- Tread of a measuring wheel that rolls on the underside of an anodised aluminium table and turns an encoder.
- Datum: the wheel's axis and the hub's rear rim.
- Hub: a seat 37 mm in diameter and 12 mm long, between a rear rim of 41 mm and a front lip of 38 mm.
- One turn should measure a round 200 mm of travel.
- Over a print of 175 mm the wheel's own error should stay well inside 0.5 mm.
- Pressed on with 5 to 15 N, at up to 0.5 m/s, without slipping or marking the table.
- It must be replaceable without glue.
- Indoors, 10 to 35 °C, some dust and ink.
- 400 needed each year.

A 200 mm turn needs 200 / π = 63.7 mm of diameter. An error of 0.1 mm there shifts the end of a 175 mm print by 0.27 mm, so the way the tread reaches its size matters most.

Polyurethane of 90 Shore A grips anodised aluminium without marking it, and is firm enough to hold its diameter under 15 N. The tyre is turned from cast tube, as a mould does not pay at 400 a year and the tread would need turning anyway.

The bore is 36.2 mm, so the tyre stretches by 2 % on its 37 mm seat and holds without glue. A 0.5 mm chamfer at one end of the bore helps it over the lip. Stretching makes the tread grow by about 0.45 mm, so the last cut to 63.7 mm is taken on the hub, which also makes it run true.

It fills the seat at 12 mm wide; 1 mm chamfers leave a 10 mm tread.

The model, in build123d:

```python
"""Tyre."""

from build123d import *

UP = (Align.CENTER, Align.CENTER, Align.MIN)
WHEEL_D, TYRE_W, TYRE_EDGE = 63.7, 12, 1
TYRE_BORE = 36.2
LEAD_IN = 0.5


def circles(builder, diameter):
    """The round edges of that diameter."""
    return builder.edges().filter_by(GeomType.CIRCLE).filter_by(lambda e: abs(2 * e.radius - diameter) < 1e-3)


with BuildPart() as tyre:
    Cylinder(WHEEL_D / 2, TYRE_W, align=UP)
    chamfer(tyre.edges().filter_by(GeomType.CIRCLE), TYRE_EDGE)
    Hole(TYRE_BORE / 2)
    chamfer(circles(tyre, TYRE_BORE).group_by(Axis.Z)[0], LEAD_IN)

result = tyre.part
```
